An optical encoder without bearings sits on the rear of a motor, and this part locates its reader to the shaft. Heights count from the motor's rear face, positions from the shaft's axis.
- Motor: a 23 bore round the axis and M2.5 threads at (±23, 0). The face reaches about 80 °C.
- The shaft, 14 across, turns through the part. The code disc, 50.8 across, has its mid-plane at 7.9.
- Reader: 26.6 wide, from 19 to 33.5 above the axis. Its slot is centred 4.9 above its foot. It slides in from above and is held by M3 screws at (±10.4, 30.4).
- The cover's room is 53.4 across round the disc. Straight sides narrow it to a nose that ends 47 above the axis, with corners of radius 4.5 about (±9.8, 42.5). The plug's opening there is 13.6 wide, with its mouth at 46. Its M2.5 screws come down at (±16.3, 23.8).
- A plug, 12.7 x 5.08, enters from above and goes down to 39.5, centred at 7. This part closes the socket on the motor's side.
- Both covers and readers get removed for service. 5,000 a year.

Location features in several places on one plate suit a moulding. PBT with 30% glass keeps its shape at 80 °C.

The disc fixes the thickness: 7.9 − 4.9 = 3. A 22.8 pilot, 1.5 high, centres the base in the motor's bore. A stop at 19 sets the reader's distance from the axis, and two guides hold it sideways with 0.1 of play each. All three are 1.5 high and stay well below the disc.

The screws for reader and cover go into brass inserts, because these joints get reopened; the holes are 4 and 3.5. The edge stays 0.2 inside the cover's wall.

At the top a sill rises to 4.2 and forms the plain wall of the socket, 0.26 from the plug. The 19 bore leaves 2.5 round the shaft.

CAD program (FreeCAD, mm):

```python
"""Encoder base."""

import math
import FreeCAD as App
import Part
from FreeCAD import Vector

LEAD_IN = 0.3
REAR_HOLE_D = 23
ENCODER_D = 56.4
NOSE_TOP = 48.5
NOSE_HALF = 9.8
NOSE_R = 6
COVER_WALL = 1.5
COVER_PLAY = 0.2
WINDOW_W, NOTCH_DEPTH = 13.6, 2.5
SOCKET_TOP = NOSE_TOP - NOTCH_DEPTH
BASE_T = 3
MODULE_SCREWS = [(-10.4, 30.4), (10.4, 30.4)]
BASE_SCREWS = [(-23, 0), (23, 0)]
COVER_SCREWS = [(-16.3, 23.8), (16.3, 23.8)]
BASE_BORE, BASE_PILOT_H = 19, 1.5
SMALL_D = 2.5
SMALL_HOLE = 2.8
MODULE_SCREW_D = 3
GUIDE_W, GUIDE_L, GUIDE_H, BASE_PLAY = 1.2, 6, 1.5, 0.1
MODULE_W = 26.6
MODULE_FROM = 19
MODULE_TO = 33.5
HEADER_H = 7
SOCKET_T = 5.6
SILL_L = 2
SILL_H = HEADER_H - SOCKET_T / 2


def turned(point, angle):
    x, y = point
    c, s = math.cos(math.radians(angle)), math.sin(math.radians(angle))
    return x * c - y * s, x * s + y * c


def encoder_outline(inset):
    """A circle round the disc that narrows to a nose with round corners."""
    reach, nose_y = ENCODER_D / 2 - inset, NOSE_TOP - NOSE_R
    lean = math.degrees(math.atan2(nose_y, NOSE_HALF) - math.acos((ENCODER_D / 2 - NOSE_R) / math.hypot(NOSE_HALF, nose_y)))
    nose = Vector(NOSE_HALF, nose_y, 0)
    start = Vector(*turned((reach, 0), lean), 0)
    end = nose + Vector(*turned((NOSE_R - inset, 0), lean), 0)
    middle = nose + Vector(*turned((NOSE_R - inset, 0), (lean + 90) / 2), 0)
    top = Vector(NOSE_HALF, NOSE_TOP - inset, 0)
    left = lambda p: Vector(-p.x, p.y, p.z)
    curves = [
        Part.Arc(left(start), Vector(0, -reach, 0), start),
        Part.LineSegment(start, end),
        Part.Arc(end, middle, top),
        Part.LineSegment(top, left(top)),
        Part.Arc(left(top), left(middle), left(end)),
        Part.LineSegment(left(end), left(start)),
    ]
    return Part.Face(Part.Wire([curve.toShape() for curve in curves]))


def block(width, low, high, z, height):
    """A box that is centred across, from one y to another, standing on z."""
    return Part.makeBox(width, high - low, height, Vector(-width / 2, low, z))


base = encoder_outline(COVER_WALL + COVER_PLAY).extrude(Vector(0, 0, BASE_T))
base = base.cut(block(WINDOW_W, SOCKET_TOP, NOSE_TOP, 0, BASE_T))

pilot = Part.makeCylinder(REAR_HOLE_D / 2 - BASE_PLAY, BASE_PILOT_H, Vector(0, 0, -BASE_PILOT_H))
pilot = pilot.makeChamfer(LEAD_IN, [e for e in pilot.Edges if e.BoundBox.ZMax < -BASE_PILOT_H + 0.01])

# The sill is the socket's plain wall
sill = block(WINDOW_W - 2 * COVER_PLAY, SOCKET_TOP - SILL_L, SOCKET_TOP, BASE_T, SILL_H - BASE_T)
sill = sill.makeChamfer(LEAD_IN, [
    e for e in sill.Edges
    if e.CenterOfMass.y > SOCKET_TOP - 0.01 and e.CenterOfMass.z > SILL_H - 0.01
])

# A stop and two guides locate the optical module
stop = block(MODULE_W / 2, MODULE_FROM - GUIDE_W, MODULE_FROM, BASE_T, GUIDE_H)
guide = block(GUIDE_W, MODULE_TO - GUIDE_L, MODULE_TO, BASE_T, GUIDE_H)
guides = [guide.translated(Vector(side * (MODULE_W / 2 + BASE_PLAY + GUIDE_W / 2), 0, 0)) for side in (-1, 1)]

base = base.multiFuse([pilot, sill, stop] + guides).removeSplitter()

through = BASE_PILOT_H + BASE_T + 2
holes = [Part.makeCylinder(BASE_BORE / 2, through, Vector(0, 0, -BASE_PILOT_H - 1))]
for x, y in BASE_SCREWS:
    holes.append(Part.makeCylinder(SMALL_HOLE / 2, through, Vector(x, y, -BASE_PILOT_H - 1)))
for screws, d in [(MODULE_SCREWS, MODULE_SCREW_D), (COVER_SCREWS, SMALL_D)]:
    for x, y in screws:
        holes.append(Part.makeCylinder((d + 1) / 2, BASE_T, Vector(x, y, 0)))  # for brass inserts

result = base.cut(holes).removeSplitter()
Part.show(result)
```
